This link joins a robot's shoulder to its elbow; the two axes are parallel and 500 apart. Sideways distances are from the robot's middle plane.

- Shoulder: the link bolts to a reducer's output, whose face lies at 190 and looks outward. Pilot 118, twelve M8 on a 100 circle, driven from outside. A 10 mm diamond pin on the same circle, pressed into the link, sets its angle. A seal 196 across and 9 wide sits in the link, round the reducer's 176 flange.
- Elbow: a drive enters from the inner side. Its 148 flange seats at 159, with eight M6 on a 132 circle; its 115 body reaches out to 266. A 6 mm dowel in the flange, on the screws' circle, sets its angle.
- The forearm swings ±145° and takes up the room to 122.
- A 24 mm cable bundle runs inside from axis to axis, and its plugs must be reachable.
- Peak torque: 900 N m at the shoulder, 400 at the elbow.
- An M12 lifting eye above the elbow lifts the whole arm, about 120 kg.
- Two M6 threads in one edge of the beam take a user's clips; plugs close them.
- Wiped-down cleanroom surfaces; twelve a year.

Two drums and a closed beam between them make a natural casting. Milled, the link would start from a 60 kg block. I sand-cast it on its side in A356, machine it from both sides and paint it.

The beam stands beside the forearm's path: 88 thick and centred at 222, its inner face is at 178, which leaves 56 mm. It tapers from 224 wide at the shoulder to 140 at the elbow, as the moment falls. Its walls are 8. Where it leaves the shoulder drum it is 204 wide, with a section modulus of about 195,000 mm³ after its rounded corners, so 900 N m gives 5 MPa.

The drums' walls are thicker, 13 to 14, because molten metal must reach the heavy seats through them.

Round openings in the outer side, 168 at the shoulder and 118 at the elbow, let a driver reach the output screws and a hand reach the plugs. Separate covers close them. A solid boss over the elbow takes the lifting thread, 18 deep. Its spot face is 32 across, so that the 30 collar of an M12 eye to DIN 580 lies flat. On a face of 26 the collar would overhang by 2 all round and catch on the round drum; the arm hangs aslant from this eye, which would then bend the shank.

CAD program (build123d, mm):

```python
"""Upper arm. z runs from the shoulder's axis, J2, to the elbow's, J3; y runs outward from the robot's middle plane."""

import math
from functools import cache
from types import SimpleNamespace
from build123d import *

PITCH = {3: 0.5, 4: 0.7, 5: 0.8, 6: 1, 8: 1.25, 10: 1.5, 12: 1.75, 20: 1.5}
TAP_DRILL = {3: 2.5, 4: 3.3, 5: 4.2, 6: 5, 8: 6.8, 10: 8.5, 12: 10.2, 20: 18.5}
CLEAR = {3: 3.4, 4: 4.5, 5: 5.5, 6: 6.6, 8: 9, 12: 13.5}
PLAY = 0.04  # added to the diameter of a spigot's bore, and to the width of a dowel's slot
PIN_GRIP = 0.02
LEAD = 0.5  # lead-in chamfer
WASHER = {5: (10, 1), 8: (16, 1.6)}  # ISO 7089
UPPER_ARM = 500
J2_SEAT = 160
J3_SEAT = 159
SEAM = 1  # gap between two links
LARGE = SimpleNamespace(  # J1 and J2
    name="large", ratio=69, torque=8.2, rated=450, peak=900, brake_torque=16, grams=(6200, 1900, 700, 1900, 520, 1150),
    flange=176, flange_t=14, pcd=158, count=8, m=8, body=140, depth=40, out_z=30, out_d=118, out_pcd=100, out_m=8,
    out_angles=[group + k * 21 for group in (90, 210, 330) for k in (-1.5, -0.5, 0.5, 1.5)], out_pin=(10, 20, 270), flange_pin=(6, 16),
    tube=34, bore=37, nose=45, input_d=64, stator=115, stack=50, air_gap=87, rotor_bore=72, can=138, tie_pcd=127, tie_m=5,
    bearing=(50, 65, 7), brake=24, seal=(196, 9), wall=14, way=70, plug=(17, 26, 20), cable=12)
MEDIUM = SimpleNamespace(  # J3
    name="medium", ratio=69, torque=3.4, rated=185, peak=400, brake_torque=7, grams=(3500, 1050, 400, 720, 210, 620),
    flange=148, flange_t=13, pcd=132, count=8, m=6, body=115, depth=26, out_z=25, out_d=97, out_pcd=78, out_m=8,
    out_angles=[165 + k * 30 for k in range(8)], out_pin=(8, 16, 90), flange_pin=(6, 16),
    tube=28, bore=31, nose=37, input_d=54, stator=90, stack=26, air_gap=68, rotor_bore=54, can=113, tie_pcd=102, tie_m=5,
    bearing=(40, 52, 7), brake=15, seal=(164, 8), wall=12, way=58, plug=(15, 26, 17), cable=10)
SMALL = SimpleNamespace(  # J4
    name="small", ratio=59, torque=1.25, rated=58, peak=120, brake_torque=2, grams=(1600, 480, 190, 290, 90, 330),
    flange=112, flange_t=10, pcd=100, count=6, m=5, body=88, depth=26, out_z=20, out_d=74, out_pcd=58, out_m=5,
    out_angles=[145 + k * 50 for k in range(6)], out_pin=(6, 12, 90), flange_pin=(5, 12),
    tube=21, bore=23, nose=28, input_d=42, stator=70, stack=18, air_gap=52, rotor_bore=40, can=87, tie_pcd=79, tie_m=4,
    bearing=(30, 42, 7), brake=16, seal=(124, 7), wall=10, way=44, plug=(10, 18, 16), cable=7.5)
SHIELD_T = 9
ENCODER_T = 9
SEAT_WALL = 24
BRAKE_FLAT = 1
SCREW_PAD, SCREW_SEAT = 4, 1.5  # over a link's cored floor: the pad under the output's screws as cast, and as back-faced
for size in (LARGE, MEDIUM, SMALL):  # heights along the axis, from the flange's seat
    size.input_z = -size.depth - 3
    size.stack_z = size.input_z - 8  # 2.5 of air before the winding
    size.can_z = size.stack_z - size.stack - 11
    size.shield_z = size.can_z - SHIELD_T
    size.brake_z = size.shield_z - size.brake
    size.end_z = size.brake_z - ENCODER_T
    size.inner_z = size.out_z + size.wall
    size.pin_pcd = (size.nose + size.input_d) / 2
    size.encoder = size.bearing[1] + 22
    size.flat_y = size.bearing[0] / 2 - 1 - BRAKE_FLAT
    size.plug_x = size.can / 2 - size.plug[0] / 2 - 1
    size.seat_z = size.inner_z + SCREW_SEAT
    size.seat_r = (size.out_pcd + WASHER[size.out_m][0]) / 2 + 2
    size.brake_pilot, size.reader_pilot = size.bearing[1] - 4, size.bearing[0] + 17
SPARE = 8  # a casting's skin runs this far past each machined end
DRUM_R = 117
BEAM_Y, BEAM_T, BEAM_W, BEAM_R, BEAM_WALL = 222, 88, (224, 140), 22, 8
HUB_END, HEAD_R, HEAD_END, LIFTING_Y, LIFTING_THREAD = 274, 90, 285, 250, 18  # outer faces of the upper arm's two drums; thread for a lifting eye
DRUM_WALL, HEAD_ROOF, HEAD_FILLET = 13, 14, 10  # the risers feed the upper arm's seats and lifting boss through these
HEAD_EDGE = 3  # chamfer inside the head's opening, where the harness passes
HUB_COVER = SimpleNamespace(d=206, pcd=188, bore=168, start=30, t=9, wall=5)
HEAD_COVER = SimpleNamespace(d=146, pcd=132, bore=118, start=90, t=9, wall=2.5)
HEAD_BLEND = 12
BEAM_THREADS = (212, (85, 405))
UP = (Align.CENTER, Align.CENTER, Align.MIN)
DOWN = (Align.CENTER, Align.CENTER, Align.MAX)
ORIGIN = ((0, 0),)


def polar(pcd, count, start=0):
    return [(pcd / 2 * math.cos(a), pcd / 2 * math.sin(a)) for a in (math.radians(start + 360 * k / count) for k in range(count))]


def both(*values):
    return sorted({s * v for v in values for s in (-1, 1)})


def above(z):
    """A face that looks up, at height z."""
    return Pos(0, 0, z)


def below(z):
    """A face that looks down, at height z; its y runs the other way."""
    return Pos(0, 0, z) * Rot(180, 0, 0)


def facing(at, normal, x_dir):
    return Plane(origin=at, x_dir=x_dir, z_dir=normal).location


def outline(*corners):
    """A flat face through (x, y), or (x, y, c) for a corner chamfered by c."""
    points = []
    for k, corner in enumerate(corners):
        here = Vector(*corner[:2])
        if len(corner) == 2:
            points.append(here)
        else:
            points += [here + (Vector(*corners[j % len(corners)][:2]) - here).normalized() * corner[2] for j in (k - 1, k + 1)]
    return Face(Wire.make_polygon(points))


def turn(*corners, at=Location(), mode=Mode.ADD):
    """Revolves a half section of (radius, z) about the z axis of at."""
    revolve(at * Plane.XZ.location * outline(*corners), Axis(at), mode=mode)


def disc(d, z0, z1, at=Location(), mode=Mode.ADD):
    with Locations(at * Pos(0, 0, min(z0, z1))):
        Cylinder(d / 2, abs(z1 - z0), align=UP, mode=mode)


def block(xs, ys, zs, at=Location(), mode=Mode.ADD):
    with Locations(at * Pos(sum(xs) / 2, sum(ys) / 2, sum(zs) / 2)):
        Box(abs(xs[1] - xs[0]), abs(ys[1] - ys[0]), abs(zs[1] - zs[0]), mode=mode)


def drilled(face, spots, d, depth):
    with Locations(*[face * Pos(*spot) for spot in spots]):
        Cylinder(d / 2, depth, align=DOWN, mode=Mode.SUBTRACT)


def slotted(face, spots, d, length, depth):
    """Slots for dowels, pointing at the face's middle."""
    with BuildSketch(Plane(face)) as slots:
        for x, y in spots:
            with Locations((x, y)):
                SlotOverall(length, d, rotation=math.degrees(math.atan2(y, x)))
    extrude(slots.sketch, amount=depth, dir=-Plane(face).z_dir, mode=Mode.SUBTRACT)


def tapped(face, spots, m, depth):
    """Blind threads, with the tap drill's hole beyond them."""
    drilled(face, spots, m, depth)
    drilled(face, spots, TAP_DRILL[m], depth + 2.5 * PITCH[m])


def flange_spots(s):
    return polar(s.pcd, s.count, 180 / s.count)


def output_spots(s):
    return [polar(s.out_pcd, 1, angle)[0] for angle in s.out_angles]


def output_pin(s):
    return polar(s.out_pcd, 1, s.out_pin[2])


def link_pin(s):
    """The diamond pin's place on the link's face, which looks at the output."""
    return [(x, -y) for x, y in output_pin(s)]


def flange_pin(s):
    return polar(s.pcd, 1)


J2_MOUTH = facing((0, J2_SEAT, 0), (0, 1, 0), (1, 0, 0))
J3_DRIVE = facing((0, J3_SEAT, UPPER_ARM), (0, -1, 0), (1, 0, 0))
HUB = facing((0, 0, 0), (0, 1, 0), (1, 0, 0))  # z along J2
HEAD = facing((0, 0, UPPER_ARM), (0, 1, 0), (1, 0, 0))  # z along J3
LIFTING_FACE = Pos(0, LIFTING_Y, UPPER_ARM + HEAD_R - 2)
BEAM_PLUGS = [facing(((BEAM_W[0] + (BEAM_W[1] - BEAM_W[0]) * z / UPPER_ARM) / 2 - 0.5, BEAM_THREADS[0], z), (1, 0, 0), (0, 1, 0)) for z in BEAM_THREADS[1]]
PRINT = 45  # a core's print reaches this far out of the casting
DRAFT = math.tan(math.radians(1.5))


def seat_core(s, at):
    """The core where a reducer sits."""
    turn((0, -SEAT_WALL - 5), (s.body / 2 - 3, -SEAT_WALL - 5), (s.body / 2 - 3 - (SEAT_WALL + PRINT) * DRAFT, PRINT), (0, PRINT), at=at)


def mouth_core(s, at):
    """The core where a link covers a reducer's output. It leaves a pad for the seats of the screws."""
    turn((0, s.inner_z - 1), (s.seat_r + 1.75, s.inner_z - 1), (s.seat_r - 2, s.inner_z + SCREW_PAD), (0, s.inner_z + SCREW_PAD), at=at, mode=Mode.SUBTRACT)
    turn((0, -PRINT), (s.flange / 2 - 2 - PRINT * DRAFT, -PRINT), (s.flange / 2 - 1, s.out_z - 6), (s.way / 2 - 3, s.out_z - 6), (s.way / 2 - 3, s.inner_z + 5), (0, s.inner_z + 5), at=at)


def machine_seat(s, at):
    turn((0, -SEAT_WALL - 5), ((s.body + PLAY) / 2, -SEAT_WALL - 5), ((s.body + PLAY) / 2, -LEAD), ((s.body + PLAY) / 2 + LEAD, 0), (s.flange / 2 + 33, 0), (s.flange / 2 + 33, SPARE + 1), (0, SPARE + 1),
         at=at, mode=Mode.SUBTRACT)
    tapped(at, flange_spots(s), s.m, 2 * s.m + 2)
    slotted(at, flange_pin(s), s.flange_pin[0] + PLAY, s.flange_pin[0] + 2, s.flange_pin[1] / 2 + 1)


def machine_mouth(s, at):
    seal, pilot, shoulder = s.seal[0] / 2, (s.out_d + PLAY) / 2, SEAM + LEAD + s.seal[1]
    turn((0, -SPARE - 1), (s.flange / 2 + 33, -SPARE - 1), (s.flange / 2 + 33, SEAM), (seal + LEAD, SEAM), (seal, SEAM + LEAD), (seal, shoulder), (s.flange / 2 + 2, shoulder),
         (s.flange / 2 + 2, s.out_z - 3), (pilot + LEAD, s.out_z - 3), (pilot, s.out_z - 3 + LEAD), (pilot, s.out_z), (s.way / 2, s.out_z), (s.way / 2, s.seat_z), (s.seat_r, s.seat_z),
         (s.seat_r, s.inner_z + SCREW_PAD + 1), (0, s.inner_z + SCREW_PAD + 1), at=at, mode=Mode.SUBTRACT)
    drilled(at * above(s.seat_z), output_spots(s), CLEAR[s.out_m], s.seat_z - s.out_z)
    pin, r = at * below(s.out_z) * Pos(*link_pin(s)[0]), (s.out_pin[0] - PIN_GRIP) / 2
    turn((0, 0), (r + LEAD, 0), (r, -LEAD), (r, -s.out_pin[1] / 2), (0, -s.out_pin[1] / 2), at=pin, mode=Mode.SUBTRACT)


def beam_section(z, wall):
    """Its sides lean in from the middle, for draft."""
    half, high = (BEAM_W[0] + (BEAM_W[1] - BEAM_W[0]) * z / UPPER_ARM) / 2 - wall, BEAM_T / 2 - wall
    lean = high * DRAFT
    face = outline((half, 0), (half - lean, high), (lean - half, high), (-half, 0), (lean - half, -high), (half - lean, -high))
    return Pos(0, BEAM_Y, z) * face.fillet_2d(BEAM_R - wall, [v for v in face.vertices() if abs(v.Y) > 1]).outer_wire()


def drum(r, start, end, edge, at):
    """A drum with a rounded outer edge, tapering both ways from the beam's middle."""
    face = outline((0, start), (r - (BEAM_Y - start) * DRAFT, start), (r, BEAM_Y), (r - (end - BEAM_Y) * DRAFT, end), (0, end))
    face = face.fillet_2d(edge, [v for v in face.vertices() if v.X > 1 and v.Y > end - 1])
    revolve(at * Plane.XZ.location * face, Axis(at))


@cache
def upper_arm_skin():
    with BuildPart() as skin:
        add(Solid.make_loft([beam_section(z, 0) for z in (0, UPPER_ARM)], ruled=True))
        drum(DRUM_R + 1, J2_SEAT - SPARE, HUB_END - 4, 12, HUB)
        drum(HEAD_R + 1.5, J3_SEAT - SPARE, HEAD_END - 3, 16, HEAD)
        fillet(skin.edges(Select.NEW), HEAD_BLEND)
        for cover, end, at in ((HUB_COVER, HUB_END, HUB), (HEAD_COVER, HEAD_END, HEAD)):
            turn((0, end - 8), (cover.d / 2 + 1, end - 8), (cover.d / 2, end + SPARE), (0, end + SPARE), at=at)
    return skin.part


@cache
def upper_arm_core():
    with BuildPart() as core:
        add(Solid.make_loft([beam_section(z, BEAM_WALL) for z in (70, UPPER_ARM - 35)], ruled=True))
        block((-130, 130), (J2_SEAT, J2_SEAT + LARGE.inner_z + 2), (0, DRUM_R - 6), mode=Mode.SUBTRACT)
        disc(2 * (DRUM_R - DRUM_WALL), J2_SEAT + LARGE.inner_z, HUB_END - 18, HUB)
        drum(HEAD_R + 1 - DRUM_WALL, J3_SEAT + SEAT_WALL, HEAD_END - HEAD_ROOF, HEAD_FILLET, HEAD)
        edge = HEAD_COVER.bore / 2 + HEAD_EDGE
        turn((0, 0), (edge, 0), (edge - 3 * HEAD_EDGE, 3 * HEAD_EDGE), (0, 3 * HEAD_EDGE), at=HEAD * above(HEAD_END - HEAD_ROOF))
        block(both(14), (-16, HEAD_END - HEAD_ROOF - LIFTING_Y), (-LIFTING_THREAD, 0), LIFTING_FACE, Mode.SUBTRACT)
        mouth_core(LARGE, J2_MOUTH)
        seat_core(MEDIUM, J3_DRIVE)
        for cover, end, at in ((HUB_COVER, HUB_END, HUB), (HEAD_COVER, HEAD_END, HEAD)):
            turn((0, end - 25), (cover.bore / 2 - 3, end - 25), (cover.bore / 2 - 5, end + PRINT), (0, end + PRINT), at=at)
    return core.part


def cover_spots(cover):
    return polar(cover.pcd, 3, -cover.start)


@cache
def make_upper_arm():
    with BuildPart() as arm:
        add(upper_arm_skin())
        add(upper_arm_core(), mode=Mode.SUBTRACT)
        machine_mouth(LARGE, J2_MOUTH)
        machine_seat(MEDIUM, J3_DRIVE)
        for cover, end, at in ((HUB_COVER, HUB_END, HUB), (HEAD_COVER, HEAD_END, HEAD)):
            turn((0, end - 21), (cover.bore / 2, end - 21), (cover.bore / 2, end - 1), (cover.bore / 2 + 1, end), (cover.d / 2 + 4, end), (cover.d / 2 + 4, end + SPARE + 1), (0, end + SPARE + 1),
                 at=at, mode=Mode.SUBTRACT)
            tapped(at * above(end), cover_spots(cover), 5, 8)
        drilled(LIFTING_FACE * above(4), ORIGIN, 32, 4)  # the 30 collar of an M12 lifting eye lies flat on it
        drilled(LIFTING_FACE, ORIGIN, 12, LIFTING_THREAD)
        for place in BEAM_PLUGS:
            drilled(place * above(2), ORIGIN, 6, 14)
    return arm.part


result = make_upper_arm()
```
